Where a drone dock's cover comes down over the landing pad, its end wall has an arch, and this band fills it. Seen from outside, let u run left from the seam, v up from the dock's base and n outward from the liner that carries it. The pad's rim below rises as a gable: level at v 292 beyond u 64, then sloping up toward v 350 at the seam, where its crest is rounded to 5 mm and ends at v 348.3. On it lies a soft seal 3.6 mm thick that needs about a third of squeeze. The outer shell's arch ends at v 353 as far as u 165, then falls to v 270 at u 221; the shell's inner face is 28 mm out. Thread-forming screws of 3.5 mm come through the liner at (37, 338), (61, 317) and (140, 318), and reach up to 11 mm beyond it. It sees sun and rain, and closes gently. Two per dock, 10,000 a year.

The lower edge does the work. It runs parallel to the pad's rim and gable, 2.5 mm away, so the 3.6 mm seal is squeezed by about 30% along the flat and the slope alike. At the rounded crest a straight edge would fall short: over the last 4 mm before the seam the squeeze would fade, and a corner at (1, 352.5) would stand 4.3 mm from the pad, 0.7 mm clear of the seal. So the edge turns at (5, 348.9) and runs to (1, 350.7), which keeps the gap between 2.2 and 2.5 mm and the squeeze between 30 and 39%.

The top reaches v 358, 5 mm behind the arch's edge, so no gap shows. There the face stands 27.5 mm out, just inside the shell. It leans back to about 16 mm at the lower edge.

ASA stands the sun without paint. The part is a hollow tray, open at the back, with 2.5 mm walls and 1° of draft. It is moulded face up and gated on the upper rim, where the shell hides the mark.

Three bosses inside, about 7.6 mm across at the root and 7.2 mm at the mouth, take thread-forming screws from the liner, so no screw shows. Their pilot holes are 21.5 and 17.5 mm deep. A rib at u 100, about 1.8 mm thick at the root and 1.4 mm at its free edge, divides the hollow and stops air passing along it.

CAD program (FreeCAD, mm):

```python
"""Mirrored brow, for the left front and right rear. In the finished part X is -u, Y is v and Z is n."""

import math
import FreeCAD as App
import Part
from FreeCAD import Vector

DRAFT = 0.6
THIN = 2.5
PILOT = {2.2: 1.7, 2.9: 2.3, 3.5: 2.8, 4.2: 3.3}  # for thread-forming screws
PAD_Z = 292
GABLE_X, GABLE_Z = 64, 349
SEAM = 1
ARCH_Z = 353
STEP_X = 236
LINER_FOOT = 294.5
SLANT = math.degrees(math.atan2(GABLE_Z - PAD_Z, GABLE_X))
EDGE_AT = (49, 327.5)
EDGE_SCREWS = [(-16, 0), (16, 0)]
BROW_SCREWS = [(EDGE_AT[0] + u * math.cos(math.radians(SLANT)), EDGE_AT[1] - u * math.sin(math.radians(SLANT))) for u, _ in EDGE_SCREWS] + [(140, 318)]


def disc(z, d, depth, at, taper):
    """Round pegs from level z; a negative depth goes down, and a taper narrows away from the level."""
    end = d / 2 - abs(depth) * math.tan(math.radians(taper))
    way = Vector(0, 0, math.copysign(1, depth))
    return [Part.makeCone(d / 2, end, abs(depth), Vector(u, v, z), way) for u, v in at]


def outline(points, grow=0):
    """The corners of a polygon, with its sides moved out by grow and its corners kept sharp."""
    if sum(p[0] * q[1] - q[0] * p[1] for p, q in zip(points, points[1:] + points[:1])) < 0:
        points = points[::-1]
    normals = []
    for p, q in zip(points, points[1:] + points[:1]):
        length = math.hypot(q[0] - p[0], q[1] - p[1])
        normals.append(((q[1] - p[1]) / length, (p[0] - q[0]) / length))
    corners = []
    for i, (u, v) in enumerate(points):
        a, b = normals[i - 1], normals[i]
        k = grow / (1 + a[0] * b[0] + a[1] * b[1])
        corners.append((u + k * (a[0] + b[0]), v + k * (a[1] + b[1])))
    return corners


def polygon(points):
    return Part.makePolygon(points + points[:1])


def prism(z, points, depth, grow=0, taper=0):
    """A drafted prism from level z; a negative depth goes down, and the taper narrows away from the level."""
    narrow = abs(depth) * math.tan(math.radians(taper))
    start = polygon([Vector(u, v, z) for u, v in outline(points, grow)])
    end = polygon([Vector(u, v, z + depth) for u, v in outline(points, grow - narrow)])
    return Part.makeLoft([start, end], True, True)


def through(points, length=700, grow=0):
    """A prism along X, from a profile in Y and Z."""
    profile = polygon([Vector(-length / 2, v, n) for v, n in outline(points, grow)])
    return Part.Face(profile).extrude(Vector(length, 0, 0))


def brow_skin(inset):
    # near the seam the lower edge turns, to follow the pad's rounded crest
    band = prism(0, [(SEAM, ARCH_Z + 5), (SEAM, GABLE_Z + 1.7), (5, GABLE_Z - 0.1), (GABLE_X + 1, LINER_FOOT), (STEP_X + 1, LINER_FOOT), (STEP_X + 1, ARCH_Z + 5)], 30, -inset, 1)
    return band.common(through([(LINER_FOOT - 16, -10), (LINER_FOOT - 16, 13), (ARCH_Z + 5, 27.5), (ARCH_Z + 10, 27.5), (ARCH_Z + 10, -10)], grow=-inset))


def brow_bosses():
    rib = prism(30, [(99, 286), (101, 286), (101, 366), (99, 366)], -30, taper=DRAFT)  # stops air passing along the hollow
    bosses = rib.multiFuse(disc(30, 7.8, -30, BROW_SCREWS, DRAFT))
    for place, depth in zip(BROW_SCREWS, (21.5, 17.5, 17.5)):
        bosses = bosses.cut(disc(0, PILOT[3.5], depth, [place], 0.5)[0])
    return bosses.common(brow_skin(1))


def make_brow():
    """The dark band in the arch before it is mirrored; here X is +u."""
    shell = brow_skin(0).cut(brow_skin(THIN))
    return shell.fuse(brow_bosses()).removeSplitter()


result = make_brow().mirror(Vector(0, 0, 0), Vector(1, 0, 0))
Part.show(result)
```
